- Outer body of a robot arm's large joint. It holds the drive module and joins the next link at a right angle.
- Datum: the crossing of the drive axis (z, lid upward) and the link axis (x).
- Drive module, entering from the lid: body 81.92 mm across from z = -48 upward; below it a bearing ring 65 mm across, from -54 to -44, to be clamped. Sixteen M3 threads on a 76 mm circle; one 2.5 mm dowel between two of them.
- Shaft seal 55 x 4 at the output end, z = -59.
- Next link's spigot, to x = 45: 76.42 mm across up to x = 50, then 77.92, with a 0.3 mm chamfer on the step; O-ring at x = 47.5. A 2 mm spring pin, 3 mm deep in the housing's shoulder at x = 45, y = 34.75, z = 0, clocks the spigot. Twelve radial M3 threads at x = 52.5. An 88 mm band covers them.
- Lid: seam tilted 10°, rising towards +x, crossing z at 37.
- Cable passes from module to link.
- 129 N m about z in a brake stop. Splashes. 1,800 a year.

Two hollow barrels that meet at a right angle, 1,800 times a year, suit a gravity die casting in A356 round a sand core. The foundry brings it to T6; then the seats are bored and the collar and seam milled.

The 82 mm bore leaves 0.04 mm round the module. Outside, the barrel swells from 88 mm at the output end to 91.6, so the wall round the bore is about 3.4 to 4.8 mm. The neck is 88 mm across with a cored passage for the cable.

The bore ends on a ledge at z = -48.25. That is 0.25 mm below the module's body, so the sixteen screws clamp the bearing ring and not the case. Their heads sink 3.5 mm into the output end, with 7.25 mm of metal under them.

The collar's wall is 3.5 mm and takes the countersunk screws flush under the band. Inside it, a 30° cone leads from the 78 mm pilot bore to a 76.5 mm sealing bore and squeezes the O-ring as the spigot enters.

The part in build123d (millimetres):

```python
"""Large housing."""

import math
from dataclasses import dataclass
from functools import cache
from build123d import *

PITCH = {2: 0.4, 2.5: 0.45, 3: 0.5, 4: 0.7, 6: 1, 10: 0.75, 16: 1.5}
CLEARANCE = {2: 2.4, 2.5: 2.7, 3: 3.4, 4: 4.5, 6: 6.6}
COUNTERBORE = {2.5: 5, 3: 6, 4: 7.5, 6: 10.5}
SUNK_HEAD = 6.72  # ISO 10642 M3
RUN_OUT = 2  # pitches of drilled hole under a blind thread
SEAM = 9  # band and turning gap
COLLAR = 8.5
COLLAR_WALL = 3.5
BAND_T = 1.5
SPIGOT_IN = 3  # the spigot ends this far behind the collar's root
SPIGOT_WALL, LINK_WALL = 6, 9  # an arm's spigot is thicker, so that its threads end blind behind the O-ring
COLLAR_SCREW_Z = 4.5
COLLAR_SINK = 0.2
NOSE_STEP = 0.75
CONE_Z = 1
CONE_ANGLE = 30
KEY_PIN = 2
KEY_PIN_L = 6
KEY_PIN_IN = 3.5
ROLLER_PLAY = 0.006  # on the radius, loose on both rings of the preloaded roller bearing (g5 shaft, H7 bore)
DOWEL_FIT = 0.01  # a dowel's hole is reamed so much under size to hold it, and so much over to slide on it
PILLAR = 14
PILLAR_SHORT = 10
BOARD_T = 1.6
LIP = 5
CAM_SEAL_W = 7
ROLLER_W = 10
STEADY_W = 4
FLANGE_WEB = 7.5
HUB_SHOULDER = 2.5
MODULE_SINK = 3.5
DOWEL = 2.5
NIP = 0.25  # the roller bearing's rings, up to 0.12 narrow, stand proud of their seats, so that the screws clamp them
CASE_SEAT = 4
FRICTION_T = 0.15  # shim under the flexspline
CAM_HUB = 2.5
CAM_SEAL_Z = -6
TRACK_STEP, TRACK_LEAD, TRACK_OVER = 1, 15, 2  # the cam seal's track stands proud of the tube: the lip passes thread and shoulder free, and is spread by a cone
MAGNET_OVER = 2  # the magnets stand out of the stack at each end
PLATE_T, PLATE_PILOT = 9.8, 1.5
LEAD_BUSH = (6, 8, 10)
STAR_LIFT = 0.6
STAR_T = 2
CLUTCH_H = 0.9
SHIM_T = 0.5
SOLENOID_AXIS = 5.5
STEADY_Z = 6.3
STEADY_FLOAT = 0.3
MAGNET = (15, 29, 1)
READER_H = 0.9
READER_GAP = 0.5
CARRIER_T = 1.5
GROMMET_T = 0.8


@dataclass(eq=False)
class JointSize:
    """One size of joint. Its axis is z with the lid on top, its neck points along x, and the two cross at the origin."""

    name: str
    r: float  # barrel at the band, and neck
    belly: float  # barrel at its fullest
    r_top: float  # barrel at the lid's top
    out: float  # origin to the output end
    top: float  # origin to the lid's top
    neck: float  # origin to the neck's end
    blend: float  # fillet between neck and barrel
    seam: float  # the lid's seam, on the axis
    slant: float
    dish: float  # radius of the lid's sunk centre
    bore: float  # radius
    collar_screws: int
    module_screws: tuple  # thread, length, count, radius; they hold the gear's torque on the roller bearing's degreased outer ring: M3 at 2 N m, M2.5 at 1.1
    flange_screws: tuple
    cup_screws: tuple
    ring_screws: tuple
    cam_screws: tuple
    hub_dowels: tuple  # diameter, length, count, radius
    seal: tuple  # bore, outside
    roller: tuple
    front: tuple
    rear: tuple
    steady: tuple
    cam_seal: tuple
    tube_bore: float
    bundle: float  # bore of the clip and the grip that hold the bus on both sides of the joint
    gear: tuple  # toothed ring's outside and width, pitch circle, cup's length, boss diameter, thickness and bore
    motor: tuple  # outside, stack, end winding, stator's bore, rotor's bore, bare rim
    motor_lift: float  # gear to the lower end winding
    preload: tuple  # wave washer: bore, outside, sheet, fitted height, waves
    clutch: tuple
    circlip: tuple  # groove, thickness, width, lug
    pillar_r: float
    pin_r: float
    board_r: float
    sockets: tuple  # on the drive board, for tube, neck and motor: x, y and the way the wires leave
    brake_socket: tuple
    pegs: int  # so many of these three sockets have a peg

    def __post_init__(self):
        self.collar = self.r - BAND_T
        self.spigot = self.collar - COLLAR_WALL
        self.nose = self.spigot - NOSE_STEP
        self.throat = self.nose - SPIGOT_WALL
        self.link_throat = self.spigot - LINK_WALL
        self.z_coupling = -self.out - SEAM
        self.z_web = self.z_coupling + COLLAR - FLANGE_WEB
        self.z_roller = LIP - self.out
        self.z_ledge = self.z_roller + ROLLER_W
        self.z_case = self.z_ledge - CASE_SEAT
        self.z_cup = self.z_ledge + HUB_SHOULDER
        self.z_hub = self.z_cup - FRICTION_T
        self.z_gear = self.z_cup + self.gear[3]
        self.z_ring = self.z_gear - self.gear[1]
        self.z_split = self.z_gear - self.gear[1] / 2
        self.z_front = self.z_gear + CAM_HUB
        self.z_stack = self.z_gear + self.motor_lift + self.motor[2]
        self.z_leads = self.z_stack + self.motor[1] + self.motor[2]
        self.z_rear = self.z_stack + self.motor[1] + MAGNET_OVER + 2
        self.z_rim = self.z_leads + 1 + PLATE_PILOT
        self.z_plate = self.z_rear + PLATE_T
        self.z_star = self.z_plate + STAR_LIFT
        self.z_circlip = self.z_star + STAR_T + CLUTCH_H + SHIM_T
        self.z_steady = self.z_plate + STEADY_Z
        self.z_end = self.z_steady + STEADY_W + STEADY_FLOAT
        self.z_board = self.z_plate + PILLAR
        self.z_motor_ring = self.z_board - READER_H - READER_GAP - MAGNET[2]
        self.z_output_ring = self.z_board + BOARD_T + READER_H + READER_GAP
        self.z_tube = (self.z_web + GROMMET_T, self.z_output_ring + MAGNET[2] + CARRIER_T)
        self.z_boss = self.z_board + BOARD_T + PILLAR_SHORT
        self.z_cam_seal = self.z_gear + CAM_SEAL_Z
        self.z_track = (self.z_cam_seal - CAM_SEAL_W - TRACK_OVER, self.z_cam_seal - TRACK_STEP / math.tan(math.radians(TRACK_LEAD)))
        self.roller_seat, self.roller_bore = self.roller[0] / 2 - ROLLER_PLAY, self.roller[1] / 2 + ROLLER_PLAY
        self.track_r, self.tube_end_r = self.cam_seal[0] / 2, self.steady[0] / 2
        self.tube_r = self.track_r - TRACK_STEP
        self.lead_r = self.motor[0] / 2 - self.motor[5] - 1
        self.star_r = self.pin_r - 1.2
        self.lead_bush_r = self.star_r + 1 + LEAD_BUSH[1] / 2
        self.flat = self.pin_r + SOLENOID_AXIS


LARGE = JointSize(
    "Large", r=44, belly=45.8, r_top=43.5, out=59, top=58.5, neck=48, blend=2, seam=37, slant=10, dish=34.5,
    bore=41, collar_screws=12, module_screws=(3, 16, 16, 38), flange_screws=(4, 20, 8, 15.5), cup_screws=(4, 12, 8, 12),
    ring_screws=(3, 12, 12, 31), cam_screws=(2, 8, 4, 10.6), hub_dowels=(3, 12, 4, 16.8), seal=(45, 55), roller=(40, 65), front=(25, 37), rear=(20, 32), steady=(12, 18),
    cam_seal=(16, 28), tube_bore=10, bundle=2.7, gear=(70, 7.5, 50.8, 28.8, 32, 4.3, 16), motor=(70, 10, 5, 51, 40, 2), motor_lift=7.5,
    preload=(26.4, 31.6, 0.5, 1.6, 4), clutch=(20.3, 28, 0.4, CLUTCH_H, 4), circlip=(19, 1.2, 2.6, 4),
    pillar_r=37.5, pin_r=30, board_r=40.6,
    sockets=((10.5, 24.5, 320), (10.5, -24.5, 40), (-27, -7, 270)), brake_socket=(-4, 20), pegs=3)
BELLY_Z = -8
ARM_WALL = 3.5
LEDGE_T = 5  # behind a collar's shoulder
DOWN = (Align.CENTER, Align.CENTER, Align.MAX)


def polar(r, angle, z=0.0):
    return (r * math.cos(math.radians(angle)), r * math.sin(math.radians(angle)), z)


def spaced(count, start=0.0):
    return tuple(start + 360 * k / count for k in range(count))


def tan(angle):
    return math.tan(math.radians(angle))


def radial(r, angle, z):
    """A place on a round wall whose z points outward."""
    return Rot(0, 0, angle) * Pos(r, 0, z) * Rot(0, 90, 0)


def corners(profile):
    """The corners of a turned profile; a third number chamfers that corner."""
    points = []
    for k, (r, z, *edge) in enumerate(profile):
        for other in (profile[k - 1], profile[(k + 1) % len(profile)]) if edge else ():
            share = edge[0] / math.dist((r, z), other[:2])
            points.append((r + (other[0] - r) * share, z + (other[1] - z) * share))
        if not edge:
            points.append((r, z))
    return points


def half_section(profile, plane=Plane.XZ):
    with BuildSketch(plane, mode=Mode.PRIVATE) as section:
        with BuildLine():
            Polyline(corners(profile), close=True)
        make_face()
    return section.sketch


@dataclass(eq=False)
class Holes:
    """Like holes along z on one circle. They start at z and go up (way 1) or down (way -1)."""

    name: str
    radius: float
    angles: tuple
    z: float
    way: int
    d: float
    depth: float
    tapped: bool = False
    through: bool = False
    sink: tuple = ()  # counterbore: diameter, depth

    def places(self, deeper=0.0):
        return [Pos(polar(self.radius, a, self.z + self.way * deeper)) * Rot(90 + 90 * self.way, 0, 0) for a in self.angles]


def drill(places, d, depth, blind_thread=False):
    """Holes into the part that is being built, against each place's z."""
    with Locations(*places):
        Cylinder(d / 2, depth, align=DOWN, mode=Mode.SUBTRACT)
        if blind_thread:
            Cylinder((d - PITCH[d]) / 2, depth + RUN_OUT * PITCH[d], align=DOWN, mode=Mode.SUBTRACT)


def drill_circles(circles):
    for holes in circles:
        drill(holes.places(), holes.d, holes.depth, holes.tapped and not holes.through)
        if holes.sink:
            drill(holes.places(), *holes.sink)


def neck_coupling(j):
    return Plane(origin=(j.neck, 0, 0), x_dir=(0, 0, -1), z_dir=(1, 0, 0)).location


def collar_screw_places(j, r):
    return [radial(r, a, COLLAR_SCREW_Z) for a in spaced(j.collar_screws, 180 / j.collar_screws)]


def key_pin_place(j):
    return Pos(0, j.nose - KEY_PIN_IN, -SPIGOT_IN)


def collar_profile(j):
    """From the collar's root outside, over its end, down the pilot bore, the cone and the sealing bore to the shoulder."""
    return [(j.collar, 0), (j.collar, COLLAR, 0.3), (j.spigot, COLLAR, 0.8), (j.spigot, CONE_Z + NOSE_STEP / tan(CONE_ANGLE)), (j.nose, CONE_Z), (j.nose, -SPIGOT_IN)]


def add_collar(j, at):
    root, end, (bore, _, lead), *inside = collar_profile(j)
    revolve(at * half_section([(0, 0), root, end, (0, COLLAR)]), Axis.Z.located(at))
    revolve(at * half_section([(0, COLLAR), (bore + lead, COLLAR), (bore, COLLAR - lead), *inside, (0, -SPIGOT_IN)]), Axis.Z.located(at), mode=Mode.SUBTRACT)


def drill_collar(j, at):
    mouth, hole = SUNK_HEAD / 2 + 2 * COLLAR_SINK, CLEARANCE[3] / 2
    with Locations(*[at * p for p in collar_screw_places(j, j.collar + COLLAR_SINK)]):
        Cone(hole - 0.5, mouth, mouth - hole + 0.5, align=DOWN, mode=Mode.SUBTRACT)
        Cylinder(hole, COLLAR_WALL + 1, align=DOWN, mode=Mode.SUBTRACT)
    drill([at * key_pin_place(j)], KEY_PIN, KEY_PIN_L / 2)


def seam_plane(j, lift=0.0):
    return Plane(Pos(0, 0, j.seam) * Rot(0, -j.slant, 0)).offset(lift)


@cache
def housing_skin(j):
    with BuildPart() as skin:
        with BuildSketch(Plane.XZ):
            with BuildLine():
                Polyline((-j.r, -j.out), (0, -j.out), (0, j.top), (-j.r_top, j.top))
                ThreePointArc((-j.r_top, j.top), (-j.belly, BELLY_Z), (-j.r, -j.out))
            make_face()
        revolve(axis=Axis.Z)
        with BuildSketch(Plane.YZ):
            Circle(j.r)
        extrude(amount=j.neck)
        fillet(skin.edges().filter_by(GeomType.BSPLINE), j.blend)
    return skin.part


def housing_bore(j):
    """From the output end: seats of the seal and the roller bearing, then the module's bore."""
    return [(j.seal[1] / 2 + 0.5, -j.out), (j.seal[1] / 2, 0.5 - j.out), (j.seal[1] / 2, j.z_roller), (j.roller_bore, j.z_roller),
            (j.roller_bore, j.z_case - NIP - 0.4), (j.roller_bore + 0.4, j.z_case - NIP), (j.bore, j.z_case - NIP), (j.bore, j.top)]


def neck_room(j):
    """The cored passage in the neck, in the coupling's frame."""
    wide, ledge = j.r - ARM_WALL - 1, -SPIGOT_IN - LEDGE_T
    return [(0, -j.neck), (wide, -j.neck), (wide, ledge - 3), (j.throat, ledge), (j.throat, 0), (0, 0)]


def housing_holes(j):
    (m, _, count, r), depth = j.module_screws, j.out + j.z_case - NIP
    return [Holes("module screws", r, spaced(count), -j.out, 1, CLEARANCE[m], depth, through=True, sink=(COUNTERBORE[m], MODULE_SINK)),
            Holes("dowel", r, (180 / count,), -j.out, 1, DOWEL - DOWEL_FIT, depth, through=True)]


j = LARGE

neck = neck_coupling(j)
with BuildPart() as housing:
    add(housing_skin(j))
    split(bisect_by=seam_plane(j), keep=Keep.BOTTOM)
    revolve(half_section([(0, -j.out), *housing_bore(j), (0, j.top)], Plane.YZ), Axis.Z, mode=Mode.SUBTRACT)
    revolve(neck * half_section(neck_room(j)), Axis.X, mode=Mode.SUBTRACT)
    add_collar(j, neck)
    drill_collar(j, neck)
    drill_circles(housing_holes(j))

result = housing.part
```
